Inside a robot's wrist, a mitre gear drives the reducer that turns the tool, and this short shaft joins the two. Measured along the tool's axis from the point where the two gear axes cross, the gear's back face must lie at 28 mm; its bore is 10 mm with a 3 mm keyway. The reducer's input hub begins at 36 mm and is 26 mm deep, with a 12 mm bore and a 4 mm keyway, and its own bearings carry whatever is fixed in it. The shaft turns at up to 5,000 rpm in both directions, with 1.8 N m at peak, in grease. One goes into each of 300 robots a year.

The reducer's bearings support everything, so the shaft needs no seat for a bearing of its own. It is a stepped pin, turned from 42CrMo4 and keyseated at both ends.

The middle step does the locating. It is Ø15 and 8 mm long, from 28 to 36 mm. The gear's back rests on one side and the reducer's hub on the other, so the gear's mesh position comes from a turned length.

The gear's seat is Ø9.98 and 14 mm long. The reducer's is Ø11.96 and 22 mm long, which leaves a film for retaining compound and stops 4 mm short of the hub's end. Keys of 3 x 10 and 4 x 16 mm carry the torque.

Strength is ample. On the 8.2 mm left beside the smaller keyseat, 1.8 N m gives about 17 MPa of shear.

The model, in CadQuery:

```python
"""J6 input shaft."""

import math
import cadquery as cq

KEY = {10: (3, 1.8, 1.4), 12: (4, 2.5, 1.8), 14: (5, 3, 2.3), 19: (6, 3.5, 2.8), 22: (6, 3.5, 2.8)}  # DIN 6885, by shaft: width, depth in the shaft, depth in the hub
PLAY = 0.02


def corners(profile):
    """A turned outline; a third number chamfers that corner."""
    out = []
    for k, (r, z, *size) in enumerate(profile):
        ends = (profile[k - 1], profile[(k + 1) % len(profile)]) if size else ()
        out += [(r + (a - r) * size[0] / math.dist((a, b), (r, z)), z + (b - z) * size[0] / math.dist((a, b), (r, z))) for a, b, *_ in ends] or [(r, z)]
    return out


def key_face(shaft, z):
    """The floor of a shaft's keyseat, toward +x."""
    return cq.Plane(origin=(shaft / 2 - KEY[shaft][1], 0, z), xDir=(0, 0, 1), normal=(1, 0, 0))


def key_body(shaft, long, face):
    """A parallel key DIN 6885 A, or the seat that it lies in."""
    return cq.Workplane(face).slot2D(long, KEY[shaft][0]).extrude(KEY[shaft][0])


def revolved(profile):
    """A body of revolution about the z axis, from (radius, height) corners."""
    return cq.Workplane("XZ").polyline(profile).close().revolve(360, (0, 0), (0, 1))


WAVE_20_HUB = (11, 12, -42)  # input: radius, bore, rear end
J6_OUT_X = 78  # output face of the J6 unit
MITRE_BACK = 28
J6_HUB_X = J6_OUT_X + WAVE_20_HUB[2]
J6_SHAFT_PROFILE = corners([(0, 14), (5 - PLAY / 2, 14, 0.4), (5 - PLAY / 2, MITRE_BACK), (7.5, MITRE_BACK), (7.5, J6_HUB_X), (6 - PLAY, J6_HUB_X), (6 - PLAY, J6_HUB_X + 22, 0.4), (0, J6_HUB_X + 22)])
J6_SHAFT_KEYS = [(10, 21, 10), (12, J6_HUB_X + 11, 16)]


def keyed_shaft(profile, keys):
    shaft = revolved(profile)
    for d, z, long in keys:
        shaft = shaft.cut(key_body(d, long, key_face(d, z)))
    return shaft


result = keyed_shaft(J6_SHAFT_PROFILE, J6_SHAFT_KEYS)
```
